A motor's rear cover, 30,000 a year, closes its case and holds the rear bearing, a 22 × 7 mm type with a 12.5 mm inner ring, whose back face must lie 2 mm behind the case's rear face. Taking that face as datum, the case offers a 71 mm bore 4.5 mm deep and M3 threads 8.5 mm deep on an 80 mm circle, 30° off its sides, with a gasket 0.72 mm thick when pressed; a sensor board, 66.8 mm across with a 29 mm bore, lies 1.8 to 3 mm ahead, its parts reach 0.2 mm behind, and a 5.6 mm bundle of wires comes in through one side of the case, by a notch that is open to the rear. The case's rear end is 79 mm square, and on the wires' side the foam seal of a cable hood, 28 mm wide, crosses the joint and presses on the cover's side up to 3.7 mm behind the datum. The bearing brings 122 N radially and up to 82 N rearwards, the outside is hosed down, the corners must leave 12 mm clear for bolts on a 94 mm circle, and there is 13 mm of room behind the datum.

The bearing has to stay in line with the case, so its pocket, the spigot and the joint face are turned in one chucking on an A380 die casting. The spigot is 70.96 mm across, 0.04 mm under the bore, and reaches 3.5 mm into the case.

The pocket is 22.01 mm. Its shoulder is relieved to about 16 mm, so the rearward load lands on the outer ring and the 12.5 mm inner ring runs free. The pocket's hub is 26.4 mm across at its front and passes through the board's bore. Round it the cover is dished to a 2.5 mm floor, which clears the board's parts by 2.3 mm, and eight low ribs, which still clear them by 0.8 mm, stiffen that floor.

The spigot has four gaps 9 to 10 mm wide, one on each side, so the wires find a way in whichever way round the cover goes on. The screw seats are cut down 1.8 mm, which leaves the M3 heads 0.6 mm proud. The cover itself ends 5 mm behind the datum.

The model, in CadQuery:

```python
"""Rear cover. z runs rearward from the motor's mounting face; the case's rear face, the datum, lies at z = 37."""

from math import cos, radians, sin, sqrt, tan
import cadquery as cq

FRAME = 80
BOLT_PCD = 94
CASE_L = 37
CASE_DRAFT = 0.8
RELIEF_R = 7  # hollow behind each bolt hole
RELIEF_FLANK = 15
LOBE_R = 3.2
COVER_SEAT_D = 71
STOCK = 0.4  # machining stock on the castings
LEAD_IN = 0.5
EDGE_R = 0.5
SCREW_CLEAR_D = 3.4
COVER_SCREW_PCD = 80
COVER_SCREW_ANGLE = 30
RIB_T = 2
MOTOR_L = 42
GASKET_T = 0.8
GASKET_GAP = 0.9 * GASKET_T  # the four screws press the fibre gasket with 3.3 MPa
COVER_Z = CASE_L + GASKET_GAP
COVER_DRAFT = 2.3
COVER_WALL = 2.5
COVER_FLOOR_Z = MOTOR_L - COVER_WALL
COVER_SPIGOT_L = 3.5
COVER_SPIGOT_T = 1.5
SPIGOT_GAP_W = 9
SPIGOT_LEAD_IN = 0.4
COVER_HUB_D = 26.4
COVER_RIBS = 8
COVER_RIB_H = 2
SCREW_RECESS_R = 3.3
SCREW_RECESS_DEPTH = 1.8
COVER_SCREW_Z = MOTOR_L - SCREW_RECESS_DEPTH
REAR_BEARING = (8, 22, 7, 12.5)  # 608
REAR_BEARING_Z = 32
POCKET_RELIEF_D = 17  # clears the rear bearing's inner ring
SHAFT_END_Z = REAR_BEARING_Z + REAR_BEARING[2]
H7_SEAT = 0.01
SPIGOT_PLAY = 0.04


def slope(angle):
    return tan(radians(angle))


def polar(r, angle):
    return r * cos(radians(angle)), r * sin(radians(angle))


def turned(points):
    """A body of revolution about z from its (radius, z) outline."""
    return cq.Workplane("XZ").polyline(points).close().revolve(360, (0, 0), (0, 1))


def body_outline(z, wall=0):
    """The case's section at z, or with a wall its inside: a square, hollowed at each corner for the mounting bolt."""
    inset = z * slope(CASE_DRAFT) + wall
    half, hollow_r = FRAME / 2 - inset, RELIEF_R + inset
    root = (BOLT_PCD / 2 - hollow_r / cos(radians(2 * RELIEF_FLANK))) / sqrt(2)
    lobe = root - (half - root) * slope(RELIEF_FLANK)
    corner = [(half, lobe), (root, root), (lobe, half)]
    points = [
        *corner,
        *[(-y, x) for x, y in corner],
        *[(-x, -y) for x, y in corner],
        *[(y, -x) for x, y in corner],
    ]
    return (
        cq.Sketch()
        .polygon([*points, points[0]])
        .vertices()
        .filter(lambda v: abs(abs(v.X) - abs(v.Y)) < 0.1)
        .fillet(hollow_r)
        .reset()
        .vertices()
        .filter(lambda v: max(abs(v.X), abs(v.Y)) > half - 0.01)
        .fillet(max(LOBE_R - inset, 2))
        .reset()
    )


COVER_SCREWS = [polar(COVER_SCREW_PCD / 2, COVER_SCREW_ANGLE + 90 * k) for k in range(4)]
COVER_SPIGOT_R = (COVER_SEAT_D - SPIGOT_PLAY) / 2
COVER_SPIGOT_Z = CASE_L - COVER_SPIGOT_L
COVER_POCKET_R = (REAR_BEARING[1] + H7_SEAT) / 2


def rear_cover_casting():
    joint, floor, shoulder, relief = COVER_Z - STOCK, COVER_FLOOR_Z, SHAFT_END_Z - STOCK, POCKET_RELIEF_D / 2
    spigot, ring, pocket = COVER_SPIGOT_R + STOCK, COVER_SEAT_D / 2 - COVER_SPIGOT_T, COVER_POCKET_R - STOCK
    casting = (
        cq.Workplane("XY", origin=(0, 0, joint))
        .placeSketch(body_outline(CASE_L - 1))
        .extrude(MOTOR_L - joint, taper=COVER_DRAFT)
        .faces(">Z")
        .edges()
        .fillet(EDGE_R)
    )

    # One lobe at each corner is cut down for its screw's head
    half = (90 - RELIEF_FLANK) / 2
    root = cq.Vector(*polar(-SCREW_RECESS_R / sin(radians(half)), half))
    side, flank = cq.Vector(14, 0), cq.Vector(*polar(14, 2 * half))
    outline = (
        cq.Sketch()
        .polygon([root, root + side, root + side + flank, root + flank, root])
        .vertices("<X")
        .fillet(SCREW_RECESS_R)
        .reset()
    )
    recess = (
        cq.Workplane("XY", origin=(*COVER_SCREWS[0], MOTOR_L))
        .placeSketch(outline)
        .extrude(-SCREW_RECESS_DEPTH, taper=6)
    )
    for k in range(4):
        casting = casting.cut(recess.rotate((0, 0, 0), (0, 0, 1), 90 * k))
    screw_holes = (
        cq.Workplane("XY", origin=(0, 0, joint))
        .pushPoints(COVER_SCREWS)
        .circle(SCREW_CLEAR_D / 2 + (COVER_SCREW_Z - joint) * slope(6))
        .extrude(COVER_SCREW_Z - joint, taper=6)
    )
    casting = casting.cut(screw_holes)

    # Spigot, dished inside and bearing hub
    dish_outline = (
        cq.Sketch()
        .polygon([
            (COVER_HUB_D / 2, REAR_BEARING_Z),
            (ring + 0.3, REAR_BEARING_Z),
            (ring - 0.4, floor),
            (COVER_HUB_D / 2 + 0.5, floor),
            (COVER_HUB_D / 2, REAR_BEARING_Z),
        ])
        .vertices(">Y")
        .fillet(1)
        .reset()
    )
    dish = cq.Workplane("XZ").placeSketch(dish_outline).revolve(360, (0, 0), (0, 1))
    casting = (
        casting
        .union(turned([(0, COVER_SPIGOT_Z), (spigot, COVER_SPIGOT_Z), (spigot + 0.2, joint), (0, joint)]))
        .union(turned([(0, REAR_BEARING_Z), (COVER_HUB_D / 2, REAR_BEARING_Z), (COVER_HUB_D / 2 + 0.3, joint), (0, joint)]))
        .cut(dish)
        .cut(turned([(0, REAR_BEARING_Z), (pocket, REAR_BEARING_Z), (pocket - 0.5, shoulder), (relief, shoulder), (relief - 1, floor), (0, floor)]))
    )
    ribs = (
        cq.Workplane("XY", origin=(0, 0, floor + 0.5))
        .polarArray((ring + COVER_HUB_D / 2) / 2, 180 / COVER_RIBS, 360, COVER_RIBS)
        .rect(ring - COVER_HUB_D / 2 + 1.5, RIB_T + 0.4)
        .extrude(-COVER_RIB_H, taper=7)
    )

    # A gap for the cable's cores on each side, so that the cover fits any way round
    gaps = (
        cq.Workplane("XY", origin=(0, 0, COVER_SPIGOT_Z))
        .polarArray(ring - 1, 0, 360, len(COVER_SCREWS))
        .rect(8, SPIGOT_GAP_W + 1)
        .extrude(COVER_Z - COVER_SPIGOT_Z, taper=7)
    )
    return casting.union(ribs).cut(gaps)


def cover_spigot():
    return [(COVER_SPIGOT_R - SPIGOT_LEAD_IN, COVER_SPIGOT_Z), (COVER_SPIGOT_R, COVER_SPIGOT_Z + SPIGOT_LEAD_IN), (COVER_SPIGOT_R, COVER_Z), (BOLT_PCD / 2, COVER_Z)]


def cover_pocket():
    """The rear bearing's seat; its shoulder bears on the outer ring only."""
    return [(COVER_POCKET_R + LEAD_IN, REAR_BEARING_Z), (COVER_POCKET_R, REAR_BEARING_Z + LEAD_IN), (COVER_POCKET_R, SHAFT_END_Z), (POCKET_RELIEF_D / 2 - 1, SHAFT_END_Z)]


result = (
    rear_cover_casting()
    .cut(turned([*cover_spigot(), (BOLT_PCD / 2, COVER_SPIGOT_Z)]))
    .cut(turned([(0, REAR_BEARING_Z), *cover_pocket(), (0, SHAFT_END_Z)]))
)
```
